A warehouse robot's drive wheel hangs on a sprung arm, and we need 200 of these arms a year, for left and right. Measured from the wheel's axle, the pivot is 175 mm behind and 20 mm below, with a bush of 30 mm outside diameter. A 32 mm spring presses down with 905 N at 85 mm behind, its seat 29 mm above the axle. A fixed 16 mm stop pin crosses the arm at 85 mm behind, level with the axle, and must limit the wheel to about 12 mm up and down. The wheel's gear unit has an 80 mm spigot and a 108 mm flange with six M6 screws on a 94 mm circle. Driving hard, the tyre carries 430 N upward and 260 N of thrust, 100 mm below the axle and 70 mm out from the chassis wall. Chassis wall and wheel are 45 mm apart, of which the flange takes 8 mm. A castor swings from 208 mm behind the axle.

All interfaces lie in one plane, so the arm is a 30 mm plate of 6061-T6, milled from both sides. Every bore goes through and the spring's thread is at mid-thickness, so one piece serves both sides.

The outline follows the loads: a 110 mm round behind the gear's flange, a beam 58 mm deep, and a 22 mm radius round the pivot. The stop pin runs in a 29 mm hole. Its 6.5 mm of play each way becomes 6.5 x 176 / 92 = 12.4 mm at the wheel.

That hole is also the weakest section, as the M8 thread for the spring's seat breaks into it from above. Hard driving bends it with 430 N x 85 mm + 260 N x 100 mm = 63 N m, which gives about 6 MPa. The arm stands 2 mm off the chassis wall, so the tyre runs 53 mm outboard of its middle. That bends the arm sideways with 260 N x 53 mm = 14 N m, or 3 MPa, and twists it with 430 N x 53 mm = 23 N m, or 7 MPa of shear in the straps above and below the hole. Together this is about 15 MPa, against a yield of 240 MPa. The depth therefore serves stiffness and room for the hole. The gear's spigot and the bush sit in H7 bores.

CAD program (build123d, mm):

```python
"""Swing arm."""

import math
from functools import cache
from build123d import *

LEAD_IN = 0.5
WHEEL_D = 200
AXLE_Z = WHEEL_D / 2
ARM_T = 30
ARM_HALF = 29
PIVOT_Y, PIVOT_Z, PIVOT_R, SPRING_Y = -175, 80, 22, -85
BUSH_D = 30
TRAVEL_HOLE = 29
GEARBOX_D = 80
GEARBOX_FLANGE = 108
GEARBOX_BOLTS = 94
SPRING_D = 32
FLIP = Rot(180, 0, 0)
Y = Vector(0, 1, 0)
Z = Vector(0, 0, 1)


def frame(origin, z, y=None):
    """A place whose z axis, and y axis if given, point the ways named."""
    z = Vector(z)
    return Plane(origin, z_dir=z).location if y is None else Plane(origin, x_dir=Vector(y).cross(z), z_dir=z).location


def circle_of(d, count, z=0.0, first=0.0):
    return [Rot(0, 0, first + 360 * k / count) * Pos(d / 2, 0, z) for k in range(count)]


def holes(places, *steps):
    """Cuts a stepped hole along -z of each place; steps are (diameter, depth) from the mouth inward."""
    rim = [(0, 0, -steps[0][1]), *((d / 2, 0, -depth) for d, depth in steps), (0, 0, -steps[-1][1])]
    tool = Solid.revolve(Face(Wire.make_polygon(rim)), 360, Axis.Z)
    with Locations(*places):
        add(tool, mode=Mode.SUBTRACT)


def drill(places, d, depth, above=0.0):
    holes(places, (d, -above), (d, depth))


def seat(places, d, depth):
    """A bored recess with its lead-in."""
    holes(places, (d + 2 * LEAD_IN, 0), (d, LEAD_IN), (d, depth))


def tangent_point(radius, x, y):
    """Where a line from (x, y) touches a circle about the origin; of the two points, the one counter-clockwise from (x, y)."""
    angle = math.atan2(y, x) + math.acos(radius / math.hypot(x, y))
    return radius * math.cos(angle), radius * math.sin(angle)


@cache
def make_swing_arm():
    """Drawn flat about the wheel's axis, x forward; both arms are alike."""
    pivot = (PIVOT_Y, PIVOT_Z - AXLE_Z)
    knee = SPRING_Y - SPRING_D / 2 - 3
    over, under = (tangent_point(PIVOT_R, knee - PIVOT_Y, ARM_HALF - side * pivot[1]) for side in (1, -1))
    with BuildPart() as arm:
        with BuildSketch() as sketch:
            with BuildLine():
                beam = Polyline((PIVOT_Y + under[0], pivot[1] - under[1]), (knee, -ARM_HALF), (0, -ARM_HALF), (0, ARM_HALF), (knee, ARM_HALF), (PIVOT_Y + over[0], pivot[1] + over[1]))
                ThreePointArc(beam @ 1, (PIVOT_Y - PIVOT_R, pivot[1]), beam @ 0)
            make_face()
            Circle(GEARBOX_FLANGE / 2 + 1)
            fillet([v for v in sketch.vertices() if abs(abs(v.Y) - ARM_HALF) < 0.01], 12)
        extrude(amount=ARM_T, dir=Z)
        for spot, d in (((0, 0), GEARBOX_D), (pivot, BUSH_D)):
            seat([Pos(*spot, ARM_T), Pos(*spot) * FLIP], d, ARM_T)
        drill([Pos(SPRING_Y, 0, ARM_T)], TRAVEL_HOLE, ARM_T)
        drill(circle_of(GEARBOX_BOLTS, 6, ARM_T, 30), 6, ARM_T)
        drill([frame((SPRING_Y, ARM_HALF, ARM_T / 2), Y)], 8, ARM_HALF - TRAVEL_HOLE / 2 + 2)
    return arm.part


result = make_swing_arm()
```
